A sliding bracket in a robot arm is drawn backward by one M4 screw to tension two belts, and this part is the fixed point that the screw's head pulls against, with up to 600 N. On the floor plate, with x measured forward from the bracket's shaft at mid-travel, the bracket's rear face is at x −34 and moves 3 mm each way, and its M4 thread is at y 0, height 19. The plate is 8 mm thick, has countersunk holes for M4 screws from below at x −43, y ±12 and ends at x −53, a wheel turns above from height 38, and 150 pieces a year are wanted.

A plain block will do: 10 mm thick, 36 wide and 25 high, milled from 6061 and tumbled. Standing on the screw holes at x −43, its front is 4 mm behind the bracket, which leaves 1 mm when the bracket is drawn fully back. Its top stays 13 mm under the wheel.

The pull acts 19 mm up and tries to tip the block forward. At the foot that is 600 × 19 / 600 = 19 MPa in bending. The two screws from below hold it down with a lever of only 5 mm, so each sees 600 × 19 / 5 / 2 = 1,140 N, well within an M4. Thread right through the height would be 25 mm, over six diameters and deeper than an ordinary M4 tap reaches. So their holes are 3.3 mm right through, tapped only 12 mm up from the foot; the screws need 8 mm of thread, two diameters. The 4.5 mm hole for the tension screw passes between them.

The part in OpenSCAD (millimetres):

```openscad
// Tension block. Origin in the middle of its foot, 43 mm behind the bracket's shaft at mid-travel; x forward, z up.

$fn = 96;
eps = 0.01;

clearance = 4.5;

t = 10;
width = 36;
height = 25;
screw_z = 19;
screws = [[0, 12], [0, -12]];

core_d = 3.3;
feet_d = 4;
feet_depth = 12;  // an ordinary tap doesn't reach through the height

module cores() {
    for (p = screws)
        translate([p[0], p[1], -eps])
            cylinder(d = core_d, h = height + 2 * eps);
}

module feet() {
    for (p = screws)
        translate([p[0], p[1], -eps])
            cylinder(d = feet_d, h = feet_depth + eps);
}

module pull() {
    translate([0, 0, screw_z])
        rotate([0, 90, 0])
            cylinder(d = clearance, h = t + 2 * eps, center = true);
}

module stop() {
    difference() {
        translate([-t / 2, -width / 2, 0])
            cube([t, width, height]);
        cores();
        feet();
        pull();
    }
}

stop();
```
